This panel joins one rotor arm of a drone to its hub. We need 160 a year. Datum: middle of the panel's outer face, x outward, z up.

- Two hub plates lie at z = ±33. Each has a 6 mm hole at x = -7, y = 0, and 3.4 mm holes at x = -7, y = ±23.
- Four 3 mm rods cross the outer face at y = ±16.5, z = ±28. Going outward, the upper pair falls 1° and the lower pair rises 10°. The upper rods end at x = -10.6. The lower ones end at x = -12 and are pushed in from the hub side.
- Three motor wires, and on one panel a 16 x 8 mm plug, pass through the middle.
- Landing legs leave ±31 mm in y at the face, and ±27.5 mm at x = -12.

Worst load: 52 N along each rod, upper pair pushing in, lower pair pulling out. Outdoors, dry, up to 40 °C.

The load comes in at four rods and leaves at two plates, so I put the material there. A 12 mm deep block at each corner holds a rod socket and, beside it, a threaded insert for the plate's screw. A 2.4 mm rail joins the blocks along each plate, and the rest is a 2 mm skin.

The sockets are 3.3 mm wide for epoxy. Over 12 mm of rod, 52 N is only about 0.5 MPa in the bond. The upper sockets have a 1.4 mm floor that stops the rod; the lower ones are open behind. Ports of 2 mm from the plate edges let epoxy be injected once the rods are in.

A 1 mm peg at top and bottom centres the panel in the plates. A 32 mm opening passes the plug.

At 160 a year a mould doesn't pay, so it is printed in PETG, outer face down. The sockets then stand nearly upright and the pegs' 45° flanks need no support.

The part in CadQuery (millimetres):

```python
"""Hub panel."""

import math
import cadquery as cq

HUB_R = 95  # hub axis to the panels' outer faces
FLOOR_Z = 145  # underside of the hub
PLATE_T = 2
PANEL_H = 66
FLOOR_TOP = FLOOR_Z + PLATE_T
HUB_MID = FLOOR_TOP + PANEL_H / 2
M3 = 3
M2 = 2
INSERT_R = {M3: 2, M2: 1.5}  # heat-set inserts and their holes
INSERT_DEPTH = 6.5
LEAD_IN = 0.4
PLAY = 0.3  # between a printed piece and what goes into it
ROD_D = 3  # an arm's second mode lies among the rotors' hover speeds, so the propellers are balanced before they are fitted
ROD_SOCKET = ROD_D + PLAY  # leaves a bond line of 0.15
ROD_STOP = 1.4  # floor of the panel's upper sockets
GLUE_PORT = 2  # epoxy is injected with the arm dry-fitted in its jig, and drives the air out at the mouths
ROD_Y = 16.5
ROD_ROOT = 28  # above and below the panel's middle
UPPER_SLOPE = -1
LOWER_SLOPE = 10
RODS = [(side, level) for level in (1, -1) for side in (-1, 1)]
PANEL_W = 60
PANEL_T = 2
OPENING_D = 32
BLOCK_DEPTH = 12
BLOCK_H = 10
BLOCK_Y = (13, 27)
RAIL_T = 2.4
PANEL_SCREW_IN = 7
PANEL_SCREW_Y = 23
PEG_HOLE = 6
PEG_D = PEG_HOLE - PLAY
PEG_H = 1  # an arm comes out by its four screws, with its neighbours' eased two turns
SINK_ANGLE = 82


def tan(degrees):
    return math.tan(math.radians(degrees))


def rod_z(level, x):
    """Height of an upper (1) or lower (-1) rod at x from the hub's axis."""
    return HUB_MID + level * ROD_ROOT + (x - HUB_R) * tan(UPPER_SLOPE if level > 0 else LOWER_SLOPE)


def rod_plane(side, level, x, origin=(0, 0, 0)):
    """Square to a rod at x, its z toward the hub."""
    slope = tan(UPPER_SLOPE if level > 0 else LOWER_SLOPE)
    return cq.Plane(cq.Vector(x, side * ROD_Y, rod_z(level, x)) - cq.Vector(origin), (0, 1, 0), (-1, 0, -slope))


def rod_root(side, level, origin=(0, 0, 0)):
    """At a rod's inner end: an upper rod stops on its socket's floor, and a lower one ends at the back of its block."""
    return rod_plane(side, level, HUB_R - BLOCK_DEPTH + ROD_STOP * (level > 0), origin)


def socket(plane, depth):
    """Cutter for a countersunk rod socket below a plane, clearing the slanted face above it."""
    r = ROD_SOCKET / 2
    profile = [
        (0, -depth),
        (r, -depth),
        (r, -LEAD_IN / tan(SINK_ANGLE / 2)),
        (r + LEAD_IN, 0),
        (r + LEAD_IN, depth),
        (0, depth),
    ]
    cutter = cq.Workplane("XZ").polyline(profile).close().revolve(360, (0, 0), (0, 1))
    return cutter.val().moved(plane.location)


PANEL_ORIGIN = (HUB_R, 0, HUB_MID)

panel = (
    cq.Workplane("YZ")
    .rect(PANEL_W, PANEL_H)
    .circle(OPENING_D / 2)
    .extrude(-PANEL_T)
    .edges("%CIRCLE")
    .chamfer(LEAD_IN)
)

# a rail along each plate, with a block for rod and screw at each end
rails = (
    cq.Workplane("YZ")
    .rarray(1, PANEL_H - RAIL_T, 1, 2)
    .rect(2 * BLOCK_Y[1], RAIL_T)
    .extrude(-BLOCK_DEPTH)
)
blocks = (
    cq.Workplane("YZ")
    .rarray(sum(BLOCK_Y), PANEL_H - BLOCK_H, 2, 2)
    .rect(BLOCK_Y[1] - BLOCK_Y[0], BLOCK_H)
    .extrude(-BLOCK_DEPTH)
)
panel = panel.union(rails.union(blocks))

for level in (1, -1):
    end = cq.Plane((-PANEL_SCREW_IN, 0, level * PANEL_H / 2), (1, 0, 0), (0, 0, level))
    peg = cq.Solid.makeCone(PEG_D / 2, PEG_D / 2 - PEG_H, PEG_H, end.origin, end.zDir)
    panel = (
        panel.union(cq.Workplane(obj=peg))  # centres the panel on the plate
        .copyWorkplane(cq.Workplane(end))
        .pushPoints([(0, -PANEL_SCREW_Y), (0, PANEL_SCREW_Y)])
        .cskHole(2 * INSERT_R[M3], 2 * (INSERT_R[M3] + LEAD_IN), 90, INSERT_DEPTH)
        .pushPoints([(0, -ROD_Y), (0, ROD_Y)])
        .hole(GLUE_PORT, PANEL_H / 2 - ROD_ROOT - GLUE_PORT / 4)
    )

for side, level in RODS:
    mouth, root = rod_plane(side, level, HUB_R, PANEL_ORIGIN), rod_root(side, level, PANEL_ORIGIN)
    outward = cq.Plane(mouth.origin, mouth.xDir, mouth.zDir * -1)
    panel = panel.cut(cq.Workplane(obj=socket(outward, (mouth.origin - root.origin).Length)))
    if level < 0:  # the lower rods are pushed in from behind
        panel = panel.cut(cq.Workplane(obj=socket(root, PANEL_T)))

result = panel
```
